We need a lift-off door for the front of a feeder stand, which houses a 230 V controller.

- The opening is 535 mm wide and 436 mm high, between square tubes 40 mm deep. The door should lie just behind their front faces.
- Four magnetic catches of 60 N each hold it. They sit against the upper and lower tubes, 220 mm either side of the middle. Each is 46 mm wide, reaches 14 mm into the opening and touches the door's back.
- It has no hinge and no lock, and one person opens it by hand without a tool.
- Nothing may stand out in front, as people walk past.
- Workshop air, some oil. 20 a year.

The catches need a magnetic door, so it is 1.5 mm DC01 steel, cut by laser, bent and powder coated. At 531 x 433 mm it leaves 2 mm at each side and 1.5 mm above and below.

A flat sheet this size would be floppy. I fold an 18 mm flange back along the left and right edges. The top and bottom stay flat, because the catches sit there and a flange would hit them.

A handle would stand out, so I cut a finger slot, 120 x 25 mm, upright and 230 mm from the middle. Pulling there tips the door about the outer ends of the far catches, 243 mm from the middle, and takes about 123 N. A slot in the middle would have to beat all four catches at once, 240 N.

The door weighs about 3 kg. If it slips on the magnets, it drops 1.5 mm on to the lower tube.

The door is coated, and only magnets hold it, so without an earth of its own a damaged mains lead could make it live. I weld an M6 stud, 14 mm long, to the middle of its back, clear of the catches and the finger slot. It ends 2.5 mm short of the flanges' edges. It is masked when the door is coated, as powder would insulate it. A flexible 4 mm² earth wire runs from there to the earth stud under the stand's top. It is 1 m long, so the door can be set down beside the opening with the wire still on.

The part in CadQuery (millimetres):

```python
"""Stand door, drawn lying on its front: x points up the door, y to the right as seen from the front, and z into the stand. The origin is the middle of its envelope."""

import cadquery as cq


class Size:
    """A piece's envelope, centred on its origin."""

    def __init__(self, x, y, z):
        self.x, self.y, self.z = x, y, z


STAND = Size(615, 615, 600)
STAND_TUBE = 40
PANEL_T = 1.5
FRONT_DOOR = Size(831, 575, 18)
FINGER_SLOT = (120, 25)
STAND_RAIL = Size(STAND_TUBE, STAND_TUBE, STAND.x - 2 * STAND_TUBE)
STAND_PANEL = Size(STAND_RAIL.z, PANEL_T, 436)
STAND_DOOR = Size(STAND_PANEL.z - 3, STAND_RAIL.z - 4, FRONT_DOOR.z)
STAND_DOOR_SLOT_AT = (0, 230)
EARTH_STUD = (6, 14)  # M6 weld stud, masked from the powder: across and long


def folded_sheet(size, t):
    """Sheet folded along x: a web at the bottom, and a flange up from both y edges. Inside radius t."""
    inside = (
        cq.Workplane("XY")
        .box(size.x, size.y - 2 * t, size.z)
        .edges("|X and <Z")
        .fillet(t)
        .translate((0, 0, t))
    )
    return (
        cq.Workplane("XY")
        .box(size.x, size.y, size.z)
        .edges("|X and <Z")
        .fillet(2 * t)
        .cut(inside)
    )


def finger_slot(size, at):
    return (
        cq.Workplane("XY")
        .workplane(offset=-size.z / 2)
        .center(*at)
        .slot2D(*FINGER_SLOT)
        .extrude(PANEL_T)
    )


earth_stud = (  # on the middle of the back
    cq.Workplane("XY")
    .workplane(offset=PANEL_T - STAND_DOOR.z / 2)
    .circle(EARTH_STUD[0] / 2)
    .extrude(EARTH_STUD[1])
)

result = (
    folded_sheet(STAND_DOOR, PANEL_T)
    .cut(finger_slot(STAND_DOOR, STAND_DOOR_SLOT_AT))
    .union(earth_stud)
)
```
